- **Job:** base of a wood stove. It carries the fire bowl and houses the ashpan. 2,000 a year.
- **Datum:** centre of the underside; front is −y.
- **Legs:** M8 bolts from below at (±146, ±146); a 10 mm peg, 5 high, 26 mm further out on each diagonal.
- **Bowl:** foot radius 131 at 118 up; M6 screws at x = ±119; its grate seat hangs through, radius 104.
- **Ashpan:** 221 wide, 46 high, drawn out forwards, on a 1.5 mm plate held by M6 screws at (±139, 0) and (0, 139).
- **Door:** 256 x 106, centred 61.5 up, leaning back 12°. Its rope runs 4–10 mm inside its edge. M6 hinge pin 163 right, 19 off the wall, through two door lugs 7 high and 14 deep, centred 19 above and below the door's middle, with heels that reach 17 past the pin; opens 105°. Latch tongue pivots 96 left and reaches 31 further left, 11 behind the wall, arriving from above.
- **Riddling arm:** 96 x 6, through the right side, centred 97 up; cover screws M6 at ±64.
- **Load:** 800 N in all; hot embers.

The box needs openings on four sides and must stay stiff when hot, so it is grey iron, sand cast round a main core with side cores for the door and the arm. Walls are 5 mm.

It tapers from 340 mm square to 290 mm, which leaves room for the bowl's foot inside a low locating ring. Solid corners 29 mm high take the M8 threads, 18 mm deep, and the 12 mm peg holes.

A ledge 24 mm up does two jobs: the pan's plate is screwed beneath it, and its edges, 224 mm apart, guide the pan. A shelf carries the plate's front, where a screw would be in the pan's way.

The door opening is 14 mm smaller than the door all round, which leaves a 4 mm land inside the rope. Behind its left edge a ramped pad draws the tongue in. On the right, two 9 mm eyes hold the hinge pin, with a post between them that stops the door at 105°.

CAD program (CadQuery, mm):

```python
"""Ash box."""

import cadquery as cq
from math import atan2, cos, degrees, hypot, radians, sin, sqrt, tan

WALL, LUG_T, DRAFT = 5, 6, 2  # iron wall, bolting lugs, draft in degrees
M6_HOLE = 6.6
LEG_H = 184
BOX_H = 118
LEG_BOLT = 146
M8_DEPTH = 18
PEG_X = 26
PEG_H = 5
PEG_HOLE = 12
BOX_HALF, BOX_LEAN, BOX_CORNER, PLINTH_HALF, PLINTH_H = 170, 12, 6, 180, 15
FOOT_RING_R, FOOT_RING_W, FOOT_RING_H, GUSSET_H, GUSSET_R = 133, 7, 4, 52, 6
BOX_HOLE_R, BOWL_BOLT_R = 106, 119
LEDGE_Z, LEDGE_BACK, CORNER_PAD, BASE_BOLT = 24, 130, 274, 139
BASE_T = 1.5
SHELF_Y = 149
PAN_W = 220
SEAT_DROP = 9
GRATE_DROP = 6
ARM_T = 6
ARM_HEADROOM = 3
COVER_BOLT = 64
COVER_BOSS = 11
COVER_BOSS_R = 8
SHAKER_W = 104
SHAKER_H = 13
ASH_DOOR_W = 256
ASH_DOOR_H = 106
ASH_DOOR_Z = 61.5
ASH_PIN = (163, 0, 19)
DOOR_RIM = 14
DOOR_OPEN = 105
KNUCKLE_Y = 19
KNUCKLE_T = 7
KNUCKLE_W = 14
EYE_T = 9
EYE_R = 8
EYE_PLAY = 1.5
HINGE_HOLE = 6.3
ASH_LATCH = (-96, 21, -11)
TONGUE_L = 31
STRIKE_ROWS = [(-14, 0), (-2, 0), (7, 1.8), (16, 5), (27, 6)]  # up the wall, and how far the ramp has fallen there
BOWL_Z = LEG_H + BOX_H
GRATE_Z = BOWL_Z - SEAT_DROP
ARM_Z = GRATE_Z - GRATE_DROP - ARM_HEADROOM


def box_half(z):
    return BOX_HALF - z * tan(radians(BOX_LEAN))


# planes on the walls: x to the right, y up the wall, z outward
LEAN_COS, LEAN_SIN = cos(radians(BOX_LEAN)), sin(radians(BOX_LEAN))
ASH_WALL = cq.Plane((0, -box_half(ASH_DOOR_Z), ASH_DOOR_Z), (1, 0, 0), (0, -LEAN_COS, LEAN_SIN))
SHAKER_Z = ARM_Z - ARM_T / 2 - LEG_H
SHAKER_WALL = cq.Plane((box_half(SHAKER_Z), 0, SHAKER_Z), (0, 1, 0), (LEAN_COS, 0, LEAN_SIN))
HINGE = cq.Plane(ASH_WALL.toWorldCoords(ASH_PIN), (1, 0, 0), ASH_WALL.yDir)  # z up the hinge bolt
BASE_BOLTS = [(-BASE_BOLT, 0), (BASE_BOLT, 0), (0, BASE_BOLT)]


def across(r):
    return [(-r, 0), (r, 0)]


def rounded(width, height, radius):
    return cq.Sketch().rect(width, height).vertices().fillet(radius)


def box_body(inset):
    return (
        cq.Workplane("XY")
        .rect(2 * (BOX_HALF - inset), 2 * (BOX_HALF - inset))
        .extrude(BOX_H - inset, taper=BOX_LEAN)
        .edges("not <Z")
        .fillet(BOX_CORNER - inset / 2)
    )


def hinge_bracket():
    """Two eyes for the hinge bolt, and between them the post that stops the door's heels."""
    turn = radians(DOOR_OPEN)
    along = cq.Vector(cos(turn), sin(turn), 0)
    stop = cq.Vector(-sin(turn), cos(turn), 0) * (KNUCKLE_W / 2)
    near, far = stop + along * 10.5, stop + along * 34
    inner = KNUCKLE_Y + KNUCKLE_T / 2
    bracket = (
        cq.Workplane(HINGE)
        .workplane(offset=-inner)
        .polyline([(near.x, near.y), (far.x, far.y), (-24, far.y), (-18, near.y)])
        .close()
        .extrude(2 * inner + EYE_PLAY)
    )
    for start in (-inner - EYE_T, inner + EYE_PLAY):
        eye = (
            cq.Workplane(HINGE)
            .workplane(offset=start)
            .center(-10, 16)
            .slot2D(2 * hypot(10, 16) + 2 * EYE_R, 2 * EYE_R, degrees(atan2(16, -10)))
            .extrude(EYE_T)
        )
        bracket = bracket.union(eye)
    return bracket


def strike(latch):
    """The pad behind the wall whose ramp leads the tongue in from above and draws the door shut."""
    x, _, z = latch
    ramp = [(y, z + fall) for y, fall in STRIKE_ROWS]
    side = cq.Plane(ASH_WALL.toWorldCoords((x - TONGUE_L - 4, 0, 0)), ASH_WALL.yDir, ASH_WALL.xDir)
    return (
        cq.Workplane(side)
        .polyline(ramp + [(ramp[-1][0], z + 12), (ramp[0][0] - 2, z + 12)])
        .close()
        .extrude(TONGUE_L - 6)
    )


HINGE_GRIP = 2 * (KNUCKLE_Y + EYE_T) + KNUCKLE_T + EYE_PLAY

# this ledge takes the base plate and guides the ashpan
pan_opening = (
    cq.Workplane("XY", origin=(0, -LEDGE_BACK, LEDGE_Z))
    .rect(PAN_W + 4, 4 * LEDGE_BACK)
    .extrude(WALL)
    .edges("|Z")
    .fillet(2)
)
ledge = (
    cq.Workplane("XY", origin=(0, 0, LEDGE_Z))
    .rect(2 * BOX_HALF, 2 * BOX_HALF)
    .extrude(WALL)
    .cut(pan_opening)
)

cover_bosses = cq.Workplane(SHAKER_WALL).pushPoints(across(COVER_BOLT)).circle(COVER_BOSS_R).extrude(-COVER_BOSS)

# corner pads for the legs
corner_pads = (
    cq.Workplane("XY")
    .rect(2 * BOX_HALF, 2 * BOX_HALF)
    .extrude(LEDGE_Z + WALL)
    .cut(cq.Workplane("XY").polygon(4, 2 * CORNER_PAD).extrude(LEDGE_Z + WALL))
)

# cheeks that close the ends of the shelf
cheek_in = PAN_W / 2 + 2
cheeks = (
    cq.Workplane("XY", origin=(0, -SHELF_Y - BOX_HALF / 2, LEDGE_Z))
    .pushPoints(across((BOX_HALF + cheek_in) / 2))
    .rect(BOX_HALF - cheek_in, BOX_HALF)
    .extrude(-BASE_T - WALL)
)

room = (
    box_body(WALL)
    .cut(ledge)
    .cut(cover_bosses)
    .cut(corner_pads)
    .cut(cheeks)
    .cut(strike(ASH_LATCH))
)

box = (
    cq.Workplane("XY")
    .placeSketch(rounded(2 * PLINTH_HALF, 2 * PLINTH_HALF, BOX_CORNER))
    .extrude(PLINTH_H, taper=DRAFT)
    .faces(">Z")
    .edges()
    .fillet(2)
)

# the plinth steps down under the door
box = box.cut(
    cq.Workplane("XY", origin=(0, -PLINTH_HALF, WALL)).box(ASH_DOOR_W + 6, 40, PLINTH_H, centered=(True, True, False))
)
box = box.union(box_body(0))

# gussets beside the bolts of the base plate
gusset = cq.Workplane(
    obj=cq.Solid.makeLoft(
        [
            cq.Wire.makeCircle(GUSSET_R, cq.Vector(box_half(z) - sunk, 0, z), cq.Vector(0, 0, 1))
            for z, sunk in ((PLINTH_H - 1, -1), (GUSSET_H, GUSSET_R + 0.5))
        ]
    )
)
for turn in (0, 90, 180):
    box = box.union(gusset.rotate((0, 0, 0), (0, 0, 1), turn))

r, top = FOOT_RING_R, BOX_H + FOOT_RING_H
foot_ring = (
    cq.Workplane("XZ")
    .polyline([(r, BOX_H - 1), (r + FOOT_RING_W, BOX_H - 1), (r + FOOT_RING_W - 1, top), (r + 1, top)])
    .close()
    .revolve(360, (0, 0, 0), (0, 1, 0))
    .faces(">Z")
    .edges(cq.selectors.RadiusNthSelector(-1))
    .fillet(2)
)
box = box.union(foot_ring).union(hinge_bracket()).cut(room)

box = box.cut(cq.Workplane("XY", origin=(0, 0, BOX_H)).circle(BOX_HOLE_R).extrude(2 * WALL, both=True))
box = box.cut(
    cq.Workplane(ASH_WALL)
    .placeSketch(rounded(ASH_DOOR_W - 2 * DOOR_RIM, ASH_DOOR_H - 2 * DOOR_RIM, 4))
    .extrude(-3 * WALL)
)
box = box.cut(cq.Workplane(SHAKER_WALL).placeSketch(rounded(SHAKER_W, SHAKER_H, 3)).extrude(-3 * WALL))

# the shelf that carries the front of the base plate
shelf_d = box_half(LEDGE_Z) - WALL / 2 - SHELF_Y
box = box.union(
    cq.Workplane("XY", origin=(0, -SHELF_Y - shelf_d / 2, LEDGE_Z - BASE_T))
    .rect(PAN_W + 2 * WALL, shelf_d)
    .extrude(-WALL)
)

box = box.cut(
    cq.Workplane("XY", origin=(0, 0, BOX_H)).pushPoints(across(BOWL_BOLT_R)).circle(M6_HOLE / 2).extrude(-LUG_T)
)
box = box.cut(cq.Workplane("XY", origin=(0, 0, LEDGE_Z)).pushPoints(BASE_BOLTS).circle(M6_HOLE / 2).extrude(LUG_T))

# tapped M6
box = box.cut(cq.Workplane(SHAKER_WALL).pushPoints(across(COVER_BOLT)).circle(3).extrude(-COVER_BOSS))

# tapped M8
for radius, depth in ((4, M8_DEPTH), (3.4, M8_DEPTH + 4)):
    box = box.cut(cq.Workplane("XY").rarray(2 * LEG_BOLT, 2 * LEG_BOLT, 2, 2).circle(radius).extrude(depth))

box = box.cut(
    cq.Workplane("XY").polarArray(LEG_BOLT * sqrt(2) + PEG_X, 45, 360, 4).circle(PEG_HOLE / 2).extrude(PEG_H + 1)
)
box = box.cut(
    cq.Workplane(HINGE)
    .workplane(offset=-KNUCKLE_Y - KNUCKLE_T / 2 - EYE_T)
    .circle(HINGE_HOLE / 2)
    .extrude(HINGE_GRIP)
)

result = box
```
